This is the lower level of a bench rack for 25 tubes of 50 ml. It seats the tubes and holds four posts. Datum: plate centre, bench at z = 0.

- Tube axes: rows at y = 0, ±33, ±66, five at 36.6 pitch. Rows 0 and ±66 start at x = −82.35, rows ±33 at −64.05.
- Tubes: cone 6 to 27.6 mm across over 15 mm, or a flat 27.6 mm skirt. Tips clear the bench.
- Posts at (−90, ±33) and (90, ±66), shoulders at z = 18.3. Below the shoulder: spigot 7.36 mm, tapering 1° a side for 8.6 mm; neck 6 mm; sprung barbs 7 mm across, crest at 10.75 mm; end at 13.6 mm.
- Each post holds against 20 N and takes 100 N down.
- Carries 17 N held by its ends, sagging 2 mm at most; fingers reach under.
- Footprint within 230 × 190 mm.
- Autoclave at 121 °C, ethanol, bleach; drains.
- 50,000 a year.

Steam, ethanol and bleach point to PP, and 50,000 plates full of holes to injection moulding with a straight pull.

The 18.3 mm under the post shoulders divides into 8 mm feet, a 2.2 mm plate and 8.1 mm collars. Post ends then stop 4.7 mm above the bench, and fingertips fit under the plate.

Each collar's tapered bore guides the spigot. Its 6.1 mm throat clears the neck and ends square at the underside, 10.3 mm below the shoulder, so the barbs spring out behind a ledge.

A 14 mm seat with a 1 mm rounded lip centres each cone, its tip 4 mm off the bench. Skirts stand on the flat face. Another 48 holes drain it.

Four ribs each way, 1.3 × 8 mm, run between and beside the holes. Held at the ends, the plate sags 5 × 17 × 205³ / (384 × 1,300 × 1,010) = 1.5 mm, taking its weakest section all along. Short feet beside the posts take the 100 N to the bench.

CAD program (build123d, mm):

```python
"""Base plate. Underside of the plate itself at z = 0, so the bench is at z = -8."""

from math import radians, tan
from build123d import *

LENGTH, WIDTH, CORNER_R = 205, 172, 5
WALL, EDGE_R, ROOT_R, DRAFT, RIB_DRAFT = 2.2, 0.8, 0.5, 1, 0.5
ROWS, PER_ROW, PITCH, ROW_PITCH = 5, 5, 36.6, 33
POST_X = 90
RECESS_DEPTH = 1.6
SEAT_D, SEAT_R = 14, 1
DRAIN_D, DRAIN_PITCH, DRAINS_PER_ROW = 12.6, 30.5, 7
FOOT_INSET, FOOT_Y, FOOT_L = 1.5, 50, 28
FOOT_T, FOOT_H = 1.3, 8  # feet and ribs alike; the tubes' tips clear the bench and fingers go under the ends
POST_FOOT_L, POST_FOOT_OFFSET = 12, 6  # beside each post
RUNNER_YS, RUNNER_L = (8.6, 76.5), 190  # ribs along the plate, to both sides of its middle
CROSS_XS, CROSS_L = (PITCH / 2, 2 * PITCH), 158  # ribs across it, under the webs between the holes
GRIP_RIB_L = 21  # in the middle of each long side
PAD_AT, PAD_D, PAD_DEPTH = (-93, 60), 3.5, 0.2
COLLAR_D, TOP_COLLAR_H, BASE_COLLAR_H, COLLAR_DRAFT = 10, 10, 8.1, 0.6
BORE_D, BORE_LEAD = 7.4, 0.2  # at the mouth
THROAT_D = 6.1
THROAT_L, THROAT_LEAD = 1.4, 0.3  # the step into it is steep, so that an upper plate put on upside down is held too
TOP_CATCH = 45  # the upper barbs catch in a countersink and let go first; the base's ledge is square
SLOPE = tan(radians(DRAFT))
SOCKET_L = TOP_COLLAR_H + WALL - RECESS_DEPTH  # the upper plate's, from its collar's end to its ledge; here it only sets where bore and throat meet
BORE_L = SOCKET_L - THROAT_L - THROAT_LEAD
BASE_SOCKET_L = BASE_COLLAR_H + WALL


def place(row, n):
    """Tube place n of a row, counted from the front left; every second row is set over by half a pitch."""
    return (n + row % 2 / 2 - PER_ROW / 2 + 0.25) * PITCH, (row - (ROWS - 1) / 2) * ROW_PITCH


PLACES = [place(row, n) for row in range(ROWS) for n in range(PER_ROW)]
BETWEEN = [place(row, n + 0.5) for row in range(ROWS) for n in range(PER_ROW - 1)]
DRAINS = [tuple(at.position)[:2] for at in GridLocations(DRAIN_PITCH, ROW_PITCH, DRAINS_PER_ROW, ROWS - 1)]
POSTS = [(-POST_X, -ROW_PITCH), (-POST_X, ROW_PITCH), (POST_X, -2 * ROW_PITCH), (POST_X, 2 * ROW_PITCH)]


def downward(z, at=(0, 0)):
    return Plane((*at, z), x_dir=(1, 0, 0), z_dir=(0, 0, -1))


def socket_bore(length, sink=0):
    """From its mouth at z = 0 down through the throat, which ends in a countersink so deep or at a square ledge."""
    mouth, throat = BORE_D / 2, THROAT_D / 2
    countersink = [(throat + sink * tan(radians(TOP_CATCH)), -length)] if sink else []
    with BuildPart() as bore:
        with BuildSketch(Plane.XZ):
            Polygon((0, 0), (0, -length), *countersink, (throat, sink - length), (throat + THROAT_L * SLOPE, THROAT_L - SOCKET_L),
                    (mouth - BORE_L * SLOPE, -BORE_L), (mouth - BORE_LEAD * SLOPE, -BORE_LEAD), (mouth + BORE_LEAD, 0), align=None)
        revolve(axis=Axis.Z)
    return bore.part


bore = socket_bore(BASE_SOCKET_L)
with BuildPart() as plate:
    with BuildSketch(downward(WALL)):
        RectangleRounded(LENGTH, WIDTH, CORNER_R)
    extrude(amount=WALL, taper=DRAFT)
    with BuildSketch(downward(0)):  # ribs along
        for y in RUNNER_YS:
            with Locations((0, -y), (0, y)):
                SlotOverall(RUNNER_L, FOOT_T)
    extrude(amount=FOOT_H, taper=RIB_DRAFT)
    with BuildSketch(downward(0)):  # ribs across, and feet
        for x in CROSS_XS:
            with Locations((-x, 0), (x, 0)):
                SlotOverall(CROSS_L, FOOT_T, rotation=90)
        with GridLocations(0, CROSS_L - GRIP_RIB_L, 1, 2):
            SlotOverall(GRIP_RIB_L, FOOT_T, rotation=90)
        with GridLocations(LENGTH - 2 * FOOT_INSET, 2 * FOOT_Y, 2, 2):
            SlotOverall(FOOT_L, FOOT_T, rotation=90)
        with Locations(*[(x * (1 - POST_FOOT_OFFSET / POST_X), y) for x, y in POSTS]):
            SlotOverall(POST_FOOT_L, FOOT_T, rotation=90)
    extrude(amount=FOOT_H, taper=RIB_DRAFT)
    crossings = plate.edges().filter_by_position(Axis.Z, 1 - FOOT_H, -1).filter_by(lambda edge: edge.is_interior)
    roots = plate.edges().filter_by_position(Axis.Z, -0.1, 0.1).filter_by(lambda edge: edge.is_interior)
    fillet(crossings + roots, ROOT_R)
    with BuildSketch():  # a seat for the cone under each tube place
        with Locations(*PLACES):
            Circle(SEAT_D / 2)
    extrude(amount=WALL, taper=DRAFT, mode=Mode.SUBTRACT)
    face = plate.faces().sort_by(Axis.Z)[-1]
    fillet([edge for seat in face.inner_wires() for edge in seat.edges()], SEAT_R)
    fillet(plate.faces().sort_by(Axis.Z)[-1].outer_wire().edges(), EDGE_R)
    with BuildSketch():  # drain holes between the seats and between the rows
        with Locations(*BETWEEN):
            Circle(SEAT_D / 2)
        with Locations(*DRAINS):
            Circle(DRAIN_D / 2)
    extrude(amount=WALL, taper=DRAFT, mode=Mode.SUBTRACT)
    with BuildSketch(Plane.XY.offset(WALL)):  # collars
        with Locations(*POSTS):
            Circle(COLLAR_D / 2)
    extrude(amount=BASE_COLLAR_H, taper=COLLAR_DRAFT)
    fillet(plate.edges(Select.LAST).group_by(Axis.Z)[0], ROOT_R)
    with Locations(*[(*at, BASE_SOCKET_L) for at in POSTS]):  # the barbs catch under the plate
        add(bore, mode=Mode.SUBTRACT)
    with Locations((*PAD_AT, WALL)):  # round tool mark
        Hole(PAD_D / 2, PAD_DEPTH)

result = plate.part
```
